Please design the straight middle of a robot's upper arm. It spans 393.7 mm between the shoulders of two collars, which are 108 mm across; the tube must be flush with them. Straps and cable guides shaped for 108 mm sit on it too.

Each collar has a plug, 102.8 mm across, that enters the tube by 25 mm. Each plug has four 5 mm radial holes, 12.5 mm from the collar's shoulder, at 45° and every 90° from there. The two sets must line up with each other, because they set the angle between the shoulder and elbow joints.

The arm's drives load it with up to 330 N m, in bending or in twist, and a stop by the brakes with up to 490 N m, at which they slip. It should be light, since the shoulder lifts it. Wires run inside. One per robot, 1,000 a year.

For bending and twist together, a round thin wall carries most for its weight. Drawn 6061-T6 tube, 108 mm outside with a 3 mm wall, needs only its ends worked.

Each end is bored to 103 mm for 26 mm, 1 mm deeper than the plug, so the collar seats on its shoulder. That leaves 0.1 mm all round for adhesive and a 2.5 mm wall. Bending there is at most 490,000 / 21,400 = 23 MPa, before the effect of the pin holes.

In twist the adhesive sees only 1.2 MPa over its 25 mm. Four 5 mm holes at each end take pins, which set the angle and hold if the bond fails. Each would then carry 490 / 0.0515 / 4 = 2.4 kN, pressing on the wall with 190 MPa, still under the 240 MPa at which the alloy yields.

A small chamfer at each mouth keeps the edge from scraping the adhesive off the plug.

The part in CadQuery (millimetres):

```python
"""Upper arm tube."""

import cadquery as cq

UPPER_ARM = 612.7
SHOULDER_OFFSET = 176

LARGE_BRANCH = SHOULDER_OFFSET - 81
MEDIUM_BRANCH = 74
UPPER_D, TUBE_WALL, TUBE_LAP = 108, 3, 25
TUBE_END_WALL, TUBE_PIN = 2.5, (5, 8)  # bored ends, and four flush pins that clock and lock each collar
COLLARS = {"shoulder": 28, "upper elbow": 22}
UPPER_TUBE = UPPER_ARM - LARGE_BRANCH - MEDIUM_BRANCH - COLLARS["shoulder"] - COLLARS["upper elbow"]

d = UPPER_D
length = UPPER_TUBE
chamfer = 0.4

bore, seat, depth = d / 2 - TUBE_WALL, d / 2 - TUBE_END_WALL, TUBE_LAP + 1
tube = (
    cq.Workplane("XZ")
    .polyline([
        (seat, chamfer), (seat + chamfer, 0), (d / 2, 0),
        (d / 2, length), (seat + chamfer, length), (seat, length - chamfer),
        (seat, length - depth), (bore, length - depth), (bore, depth), (seat, depth),
    ])
    .close()
    .revolve(360, (0, 0), (0, 1))
)

# each drill crosses the tube and makes two opposite pin holes
tube_pins = (
    cq.Workplane("XZ")
    .pushPoints([(0, TUBE_LAP / 2), (0, length - TUBE_LAP / 2)])
    .circle(TUBE_PIN[0] / 2)
    .extrude(d, both=True)
)
for angle in (45, 135):
    tube = tube.cut(tube_pins.rotate((0, 0, 0), (0, 0, 1), angle))

result = tube
```
